Chassis body of a 1.36 kg arena robot; three a year.

Datum, mm: front axle x 0 (rear positive), middle y 0, floor z 0; sides alike but for the last line.
- Cover plates at z 4.5 and 37. M3 screws at (85,59.5) and (109,11.5) in both; (-9.5,71), (5,71) above; (-13,58), (9,75) below.
- Uprights: y 22–28, x -18.8 to 53.7, base z 7.5; M3 from below at x 0, 23, 46; skids pass at x -17 to -5.
- Wedge mounts, rocking on a rib at x -18.2: 250 N upward at the toe, x -72, in a hit, and 400 N rearward at z 17 in a ram; M4 bolts y 48, 68, z 9 (640 N pull on the pair); M3 toe screw y 53, z 30 (260 N), through a rubber cushion 28 wide and 10 high (640 N push).
- Front axle: 5 mm, z 22.5; 8 mm spacer from y 80, M4 nut at y 59; 400 N upward at y 101.
- Gearmotor: 24x42, x 99, z 22.5, inward from y 78; plate 32x2, M3 at x 99±12, z 9, 32.8.
- Battery 32x60x28 at x 86.75, in 2.25 foam; board 119.6x1.6 across, front x 65.
- Right side (+y) only: power switch 12.7 square on the board's front, y 51.4–57.8, its key from outside at x 60.65, z 18; weapon motor's leads at x 13.5–36, above z 27; belt notch in the upper plate, x 54–63, y 8–29.3.

Nearly every neighbour wants its own pocket, and three a year will not pay for a mould. Sintered PA12 gives all of them in one piece without supports.

The walls are 2.4 mm, but 4 mm at the front, and 1.6 mm where an upright backs them. A slot with a 3 mm sill sockets each upright's foot, and cheeks reach forward beside it.

The front axle bends its seat with 400 N x 21 mm = 8.4 N m. Its 12 mm boss therefore runs inward past the nut and is held by a web and a cross rib. The hole is drilled clean after printing. The nut slides in from the front past two nubs 6.8 mm apart, which hold its 7 mm flats when the axle is drawn.

The front walls are thicker for the wedge mounts. A hit brings 250 N x 54 mm = 13.5 N m to each, and the cushion, 21 mm above the bolts, presses with 640 N. That puts about 1.46 N m on the wall beside the cross rib. At 2.4 mm this would be 47 MPa even if the wall's full height shares it, where PA12 breaks at about 48; at 4 mm the same sum gives 17 MPa. The two walls gain 4 g by it, in a robot estimated at 1,355 g before, against the class's 1,361.

Each toe screw's head sits in an 8 mm recess that leaves 2.4 mm of wall, at a place where the wall hardly bends. Past that and the 3.3 mm gap, an M3x10 has 4.3 mm left and fills the mount's 4 mm insert. On the full 4 mm it would keep only 2.7 mm there, and an M3x12 would strike the axle's boss on its way in.

The mounts' nuts slide into boxes from below, where the bottom plate shuts them in. A 6 mm end wall takes the inserts for each motor plate, and a thin saddle steadies the gearbox's inner end. Between the wheels, the sides step in by at least 17 mm.

The model, in FreeCAD:

```python
"""Tub."""

import math

import FreeCAD as App
import Part
from FreeCAD import Vector

LEFT, RIGHT = -1, 1
SIDES = (LEFT, RIGHT)
UP = Vector(0, 0, 1)
DOWN = Vector(0, 0, -1)
REARWARD = Vector(1, 0, 0)
PLAY = 0.3  # beside a printed face
CLEAR = {3: 3.4, 4: 4.5, 5: 5.5}
NUT_AF, NUT_H = 7, 5  # ISO 10511 M4
INSERT_HOLE_DEPTH = 7
BOSS_D, BOSS_H = 8, 6
WHEEL_D, WHEELBASE = 45, 99
AXLE_Z = WHEEL_D / 2
SPACER_D = 8
SPACER_SEAT = 1.5
AXLE_NUT_Y, AXLE_BOSS_D, AXLE_HOLE_D = 59, 12, 5.1
NUB_X, NUB_R, NUB_GAP = -2.9, 0.6, 6.8
AXLE_BOSS_Y = AXLE_NUT_Y - NUT_H - 1.8
GEARBOX_D = 24
SADDLE_D = GEARBOX_D + 0.4
SADDLE_Y = (58.5, 60.5)
VENT_Y = (43, 53)
VENT_SLOT = (20, 5)
MOTOR_PLATE_W, MOTOR_PLATE_T = 32, 2
MOTOR_PLATE_HOLES = [(u, v) for u in (-12, 12) for v in (-13.5, 10.3)]
BELLY_Z, BOTTOM_T, DECK_Z, DECK_T = 3.5, 1, 38, 1
TUB_Z0, TUB_Z1 = BELLY_Z + BOTTOM_T, DECK_Z - DECK_T
MOUNT_BACK, CUSHION_GAP = -21.5, 3.3
TUB_FRONT, TUB_REAR, TUB_Y = MOUNT_BACK + CUSHION_GAP, 115, 80
REAR_BEVEL, REAR_RIM = 2.5, (4.5, 4)  # upside down, on its uprights and rear tyres, the robot's rear edge is 2 clear of the floor
WAIST_X, WAIST_Y = (14, 80), 63
WAIST_STEP_X, WAIST_STEP = 54.5, 2.5
TUB_FACET = 3
WALL, RIB = 2.4, 1.6
FRONT_WALL, TOE_RECESS_D = 4, 8  # the mounts' cushions push on the front walls; a recess takes each toe screw's head
WELL_X, BELT_NOTCH = 54, (63, 8)
CHEEK_X, CHEEK_Y, CHEEK_Z = (-32, 10), (15, 24), 14
END_WALL_T = 6
DECK_SCREWS = [(x, s * y) for s in SIDES for x, y in ((-9.5, 71), (5, 71), (85, 59.5), (109, 11.5))]
BELLY_SCREWS = [(x, s * y) for s in SIDES for x, y in ((-13, 58), (9, 75), (85, 59.5), (109, 11.5))]
UPRIGHT_Y, UPRIGHT_T = 22, 6
UPRIGHT_OUT = UPRIGHT_Y + UPRIGHT_T
WELL_Y = UPRIGHT_OUT + PLAY
FOOT_X = (MOUNT_BACK + WALL + PLAY, WELL_X - PLAY)
SILL_T = 3  # the ledge of the tub that each upright stands on
FOOT_Z = TUB_Z0 + SILL_T
FOOT_SCREWS = (0, 23, 46)
SKID_X = (-17, -5)
ROCKER_Z = 9
MOUNT_SCREW_Y = (48, 68)
NUT_WALL = 4
NUT_BOX = (10.5, 11, 10.5)
TOE_SCREW = (VENT_Y[1], 30)  # as (y, z); a long driver starts it through a rear vent
BATTERY, BATTERY_X = (32, 60, 28), 86.75
PAD_ROOM = 2.25
BAY_RIB_Z = 26
BAY_X0 = BATTERY_X - BATTERY[0] / 2 - PAD_ROOM
BAY_Y = BATTERY[1] / 2 + PAD_ROOM
BOARD = (119.6, 26, 1.6)
BOARD_Z = 18
GUIDE = 1.6
BOARD_X = BAY_X0 - RIB - PLAY  # its solder side
BOARD_FACE = BOARD_X - BOARD[2]
SWITCH = (12.7, 12.7, 6.35)
SWITCH_U = -54.6
SWITCH_KEY_X, SWITCH_HOLE_D = 2, 7  # the key comes from the right, between the wheels and under the deck, far from the blade
LEAD_NOTCH_X = (13.5, 36)
LEAD_NOTCH_Z = 27


def outward(side):
    """The direction away from the middle on that side."""
    return Vector(0, side, 0)


def inward(side):
    return outward(-side)


def both_sides(half):
    return [*half, *[(x, -y) for x, y in reversed(half)]]


def polygon(points):
    """The face inside the points."""
    return Part.Face(Part.makePolygon([*points, points[0]]))


def block(xs, ys, zs):
    return Part.makeBox(abs(xs[1] - xs[0]), abs(ys[1] - ys[0]), abs(zs[1] - zs[0]), Vector(min(xs), min(ys), min(zs)))


def facet(points, corners, size):
    """The outline through the points, with those corners cut off that far along both edges."""
    outline = []
    for i, point in enumerate(points):
        p = Vector(point[0], point[1], TUB_Z0)
        if point not in corners:
            outline.append(p)
            continue
        for x, y in (points[i - 1], points[(i + 1) % len(points)]):
            outline.append(p + (Vector(x, y, TUB_Z0) - p).normalize() * size)
    return outline


GEARBOX_Y = TUB_Y - MOTOR_PLATE_T
FOOT_HOLES = [(x, s * (UPRIGHT_Y + UPRIGHT_T / 2)) for s in SIDES for x in FOOT_SCREWS]
SKID_SLOT = (SKID_X[1] - SKID_X[0] + 2 * PLAY, UPRIGHT_T + 2 * PLAY)
SKID_PLACES = [(sum(SKID_X) / 2, s * (UPRIGHT_Y + UPRIGHT_T / 2)) for s in SIDES]
SWITCH_AT = (BOARD_FACE - SWITCH[0] / 2, -SWITCH_U - SWITCH[2] / 2, BOARD_Z)  # the middle of its back
# Each insert as the mouth of its hole and the way in
DECK_INSERTS = [(Vector(x, y, TUB_Z1), DOWN) for x, y in DECK_SCREWS]
BELLY_INSERTS = [(Vector(x, y, TUB_Z0), UP) for x, y in BELLY_SCREWS]
PLATE_INSERTS = [(Vector(WHEELBASE - s * u, s * GEARBOX_Y, AXLE_Z + v), inward(s)) for s in SIDES for u, v in MOTOR_PLATE_HOLES]
MOUNT_BOLTS = [(s * y, ROCKER_Z) for s in SIDES for y in MOUNT_SCREW_Y]


def nut_slot(centre, run, depth):
    """A lock nut's pocket, and the slot that leads to it from the far end of the run."""
    half_width = (NUT_AF + PLAY) / 2
    way = Vector(run).normalize()
    across = way.cross(depth).normalize() * half_width
    tip = way * (half_width / math.cos(math.radians(30)))
    return polygon([
        centre - tip,
        centre - tip * 0.5 + across,
        centre + run + across,
        centre + run - across,
        centre - tip * 0.5 - across,
    ]).extrude(depth)


def vent(y):
    """An upright slot through the rear wall."""
    r = VENT_SLOT[1] / 2
    low, high = AXLE_Z - VENT_SLOT[0] / 2, AXLE_Z + VENT_SLOT[0] / 2
    a, b = Vector(TUB_REAR, y - r, low + r), Vector(TUB_REAR, y + r, low + r)
    c, d = Vector(TUB_REAR, y + r, high - r), Vector(TUB_REAR, y - r, high - r)
    wire = Part.Wire([
        Part.Arc(a, Vector(TUB_REAR, y, low), b).toShape(),
        Part.LineSegment(b, c).toShape(),
        Part.Arc(c, Vector(TUB_REAR, y, high), d).toShape(),
        Part.LineSegment(d, a).toShape(),
    ])
    return Part.Face(wire).extrude(Vector(-WALL, 0, 0))


height = TUB_Z1 - TUB_Z0
recess_y = WAIST_Y - WAIST_STEP
corners = [(WAIST_X[0], TUB_Y), (WAIST_X[0], recess_y), (WAIST_X[1], WAIST_Y), (WAIST_X[1], TUB_Y)]
half = [(WELL_X, WELL_Y), (TUB_FRONT, WELL_Y), (TUB_FRONT, TUB_Y), *corners[:2], (WAIST_STEP_X, recess_y),
        (WAIST_STEP_X + WAIST_STEP, WAIST_Y), *corners[2:], (TUB_REAR, TUB_Y)]
board_y, board_z, inner_y = BOARD[0] / 2, BOARD_Z - BOARD[1] / 2, WAIST_Y - WALL + 1

plan = polygon(facet(both_sides(half), both_sides(corners), TUB_FACET))
inside = plan.makeOffset2D(-WALL, join=2)
tub = plan.extrude(UP * height).cut(inside.extrude(UP * height))

for s in SIDES:
    # The wall that the upright backs is thinner
    tub = tub.cut(block((TUB_FRONT + WALL, WELL_X + WALL), (s * (WELL_Y + RIB), s * (WELL_Y + WALL)), (TUB_Z0, TUB_Z1)))
    # The front wall, which the mount's cushion pushes, is thicker
    tub = tub.fuse(block((TUB_FRONT + 1, TUB_FRONT + FRONT_WALL), (s * (WELL_Y + 1), s * (TUB_Y - 1)), (TUB_Z0, TUB_Z1)))
    # Cheek and sill that socket the upright's foot
    cheek = [(CHEEK_X[0], TUB_Z0), (CHEEK_X[1], TUB_Z0), (CHEEK_X[1] - CHEEK_Z + TUB_Z0, CHEEK_Z), (MOUNT_BACK, CHEEK_Z), (CHEEK_X[0], CHEEK_Z - 5)]
    tub = tub.fuse(polygon([Vector(x, s * CHEEK_Y[0], z) for x, z in cheek]).extrude(outward(s) * (CHEEK_Y[1] - CHEEK_Y[0])))
    tub = tub.fuse(block((MOUNT_BACK, TUB_FRONT), (s * CHEEK_Y[0], s * (WELL_Y + WALL)), (TUB_Z0, CHEEK_Z)))
    tub = tub.cut(block((FOOT_X[0] - PLAY, CHEEK_X[1]), (s * (UPRIGHT_Y - PLAY), s * WELL_Y), (TUB_Z0, CHEEK_Z)))
    tub = tub.fuse(block((MOUNT_BACK, WELL_X), (s * (UPRIGHT_Y - PLAY), s * WELL_Y), (TUB_Z0, FOOT_Z)))
    # Front axle boss, the web and cross rib that carry it, and the pad for the deck screws
    tub = tub.fuse(Part.makeCylinder(AXLE_BOSS_D / 2, TUB_Y + SPACER_SEAT - AXLE_BOSS_Y, Vector(0, s * (TUB_Y + SPACER_SEAT), AXLE_Z), inward(s)))
    tub = tub.fuse(block((-RIB / 2, RIB / 2), (s * AXLE_NUT_Y, s * (TUB_Y - 1)), (TUB_Z0, TUB_Z1)))
    tub = tub.fuse(block((TUB_FRONT + 1, WAIST_X[0]), (s * AXLE_NUT_Y, s * (AXLE_NUT_Y + RIB)), (TUB_Z0, TUB_Z1)))
    tub = tub.fuse(block((TUB_FRONT + 1, DECK_SCREWS[1][0] + BOSS_D / 2), (s * (abs(DECK_SCREWS[0][1]) - BOSS_D / 2), s * (TUB_Y - 2)), (TUB_Z1 - BOSS_H, TUB_Z1)))
    # End wall that carries the motor plate, and the saddle round the gearbox's inner end
    tub = tub.fuse(block((WAIST_X[1] + 1, TUB_REAR), (s * SADDLE_Y[0], s * SADDLE_Y[1]), (TUB_Z0, TUB_Z1)))
    tub = tub.fuse(block((WAIST_X[1] + 1, TUB_REAR), (s * (GEARBOX_Y - END_WALL_T), s * GEARBOX_Y), (TUB_Z0, TUB_Z1)))
    tub = tub.cut(block((WHEELBASE - MOTOR_PLATE_W / 2 - PLAY, TUB_REAR), (s * GEARBOX_Y, s * TUB_Y), (TUB_Z0, TUB_Z1)))
    # Webs to the bosses in the waist's corner, and the side of the battery bay
    for z in (TUB_Z0, TUB_Z1 - BOSS_H):
        tub = tub.fuse(block((WAIST_X[1] + 1, DECK_SCREWS[2][0] + 1), (s * (WAIST_Y - WALL - 1), s * (WAIST_Y + 4)), (z, z + BOSS_H)))
    tub = tub.fuse(block((BAY_X0 - RIB, TUB_REAR - 1), (s * BAY_Y, s * (BAY_Y + RIB)), (TUB_Z0, BAY_RIB_Z)))
    # Guide at the power board's end, and the rib that holds it when a plug is pulled
    tub = tub.fuse(block((BOARD_FACE - PLAY - GUIDE, BOARD_X + PLAY + GUIDE), (s * (board_y - GUIDE), s * inner_y), (TUB_Z0, TUB_Z1)))
    tub = tub.fuse(block((WELL_X + 1, BOARD_FACE - PLAY), (s * WELL_Y, s * (WELL_Y + RIB)), (TUB_Z0, BAY_RIB_Z)))
    tub = tub.removeSplitter()
tub = tub.fuse(block((BAY_X0 - RIB, BAY_X0), (-BAY_Y, BAY_Y), (TUB_Z0, BAY_RIB_Z)))
tub = tub.cut(block((BOARD_FACE - PLAY, BOARD_X + PLAY), (-board_y - PLAY, board_y + PLAY), (board_z, TUB_Z1)))

# The roof under the deck's belt notch, the rim under its rear edge, and the seat that backs the switch against its key
tub = tub.fuse(block((WELL_X + 1, BELT_NOTCH[0] + 1), (BELT_NOTCH[1] - RIB, WELL_Y + RIB), (TUB_Z1 - RIB, TUB_Z1)))
tub = tub.fuse(block((TUB_REAR - REAR_RIM[0], TUB_REAR), (-GEARBOX_Y, GEARBOX_Y), (TUB_Z1 - REAR_RIM[1], TUB_Z1)))
seat_x, seat_y, seat_z = (BOARD_FACE - SWITCH[0], BOARD_FACE - GUIDE), SWITCH_AT[1] - PLAY, BOARD_Z - SWITCH[1] / 2 - PLAY
tub = tub.fuse(block(seat_x, (seat_y - RIB, seat_y), (seat_z - RIB, BOARD_Z + RIB)))
tub = tub.fuse(block(seat_x, (seat_y, recess_y), (seat_z - RIB, seat_z)))
tub = tub.fuse(block((WAIST_STEP_X + WAIST_STEP, seat_x[1]), (seat_y, inner_y), (seat_z - RIB, seat_z)))
tub = tub.cut(Part.makeCylinder(SWITCH_HOLE_D / 2, WAIST_STEP + WALL, Vector(SWITCH_AT[0] + SWITCH_KEY_X, WAIST_Y, BOARD_Z), inward(RIGHT)))

# Screw bosses; the two at the rear run through and back the battery, and the pads serve the front deck screws
bosses = [(x, y, TUB_Z1 - BOSS_H) for x, y in DECK_SCREWS if x > WAIST_X[0]] + [(x, y, TUB_Z0) for x, y in BELLY_SCREWS]
for x, y, z in bosses:
    if abs(y) > BAY_Y:
        tub = tub.fuse(Part.makeCylinder(BOSS_D / 2, BOSS_H, Vector(x, y, z)))
for x, y in DECK_SCREWS:
    if abs(y) < BAY_Y:
        tub = tub.fuse(Part.makeCylinder(BOSS_D / 2, height, Vector(x, y, TUB_Z0)))
        tub = tub.fuse(Part.makeBox(BOSS_D / 2 + 1, BOSS_D - 2, height, Vector(x, y - (BOSS_D - 2) / 2, TUB_Z0)))

# The nuts of the mounts' bolts slide in from below, and the bottom plate shuts them in
for y, z in MOUNT_BOLTS:
    tub = tub.fuse(Part.makeBox(*NUT_BOX, Vector(TUB_FRONT, y - NUT_BOX[1] / 2, TUB_Z0)))
tub = tub.removeSplitter()
for y, z in MOUNT_BOLTS:
    tub = tub.cut(nut_slot(Vector(TUB_FRONT + NUT_WALL, y, z), DOWN * ROCKER_Z, REARWARD * (NUT_H + PLAY)))
    tub = tub.cut(Part.makeCylinder(CLEAR[4] / 2, NUT_BOX[0], Vector(TUB_FRONT, y, z), REARWARD))
for s in SIDES:
    y, z = s * TOE_SCREW[0], TOE_SCREW[1]
    tub = tub.cut(Part.makeCylinder(CLEAR[3] / 2, FRONT_WALL, Vector(TUB_FRONT, y, z), REARWARD))
    tub = tub.cut(Part.makeCylinder(TOE_RECESS_D / 2, FRONT_WALL - WALL, Vector(TUB_FRONT + WALL, y, z), REARWARD))

# Holes for the heat-set inserts, the foot screws and the skids
for mouth, way in DECK_INSERTS + BELLY_INSERTS + PLATE_INSERTS:
    tub = tub.cut(Part.makeCylinder(2, INSERT_HOLE_DEPTH, mouth, way))
for x, y in FOOT_HOLES:
    tub = tub.cut(Part.makeCylinder(CLEAR[3] / 2, SILL_T, Vector(x, y, TUB_Z0)))
for x, y in SKID_PLACES:
    tub = tub.cut(Part.makeBox(*SKID_SLOT, SILL_T, Vector(x - SKID_SLOT[0] / 2, y - SKID_SLOT[1] / 2, TUB_Z0)))

for s in SIDES:
    axle = Vector(0, s * TUB_Y, AXLE_Z)
    tub = tub.cut(Part.makeCylinder(AXLE_HOLE_D / 2, TUB_Y - AXLE_BOSS_Y, axle, inward(s)))
    tub = tub.cut(Part.makeCylinder((SPACER_D + PLAY) / 2, SPACER_SEAT, axle, outward(s)))
    # The axle's nut snaps in from the front past two nubs, and stays when the axle is drawn
    slot = nut_slot(Vector(0, s * AXLE_NUT_Y, AXLE_Z), REARWARD * -AXLE_BOSS_D, inward(s) * (NUT_H + PLAY))
    for k in (1, -1):
        nub = Vector(NUB_X, s * AXLE_NUT_Y, AXLE_Z + k * (NUB_GAP / 2 + NUB_R))
        slot = slot.cut(Part.makeCylinder(NUB_R, NUT_H + PLAY, nub, inward(s)))
    tub = tub.cut(slot)
    # Bore for the gearmotor, a way past it for its leads, and vents behind it
    tub = tub.cut(Part.makeCylinder(SADDLE_D / 2, GEARBOX_Y - SADDLE_Y[0], Vector(WHEELBASE, s * GEARBOX_Y, AXLE_Z), inward(s)))
    tub = tub.cut(block((WHEELBASE - SADDLE_D / 2 - 2, WHEELBASE), (s * SADDLE_Y[0], s * GEARBOX_Y), (AXLE_Z + 1, AXLE_Z + 6)))
    for y in VENT_Y:
        tub = tub.cut(vent(s * y))

# Way for the weapon motor's leads, and the bevel of the rear edge
tub = tub.cut(block(LEAD_NOTCH_X, (WELL_Y, WELL_Y + WALL), (LEAD_NOTCH_Z, TUB_Z1)))
bevel = [(TUB_REAR - REAR_BEVEL, TUB_Z1), (TUB_REAR, TUB_Z1 - REAR_BEVEL), (TUB_REAR, TUB_Z1)]
tub = tub.cut(polygon([Vector(x, -TUB_Y, z) for x, z in bevel]).extrude(Vector(0, 2 * TUB_Y, 0)))

result = tub.removeSplitter()
Part.show(result)
```
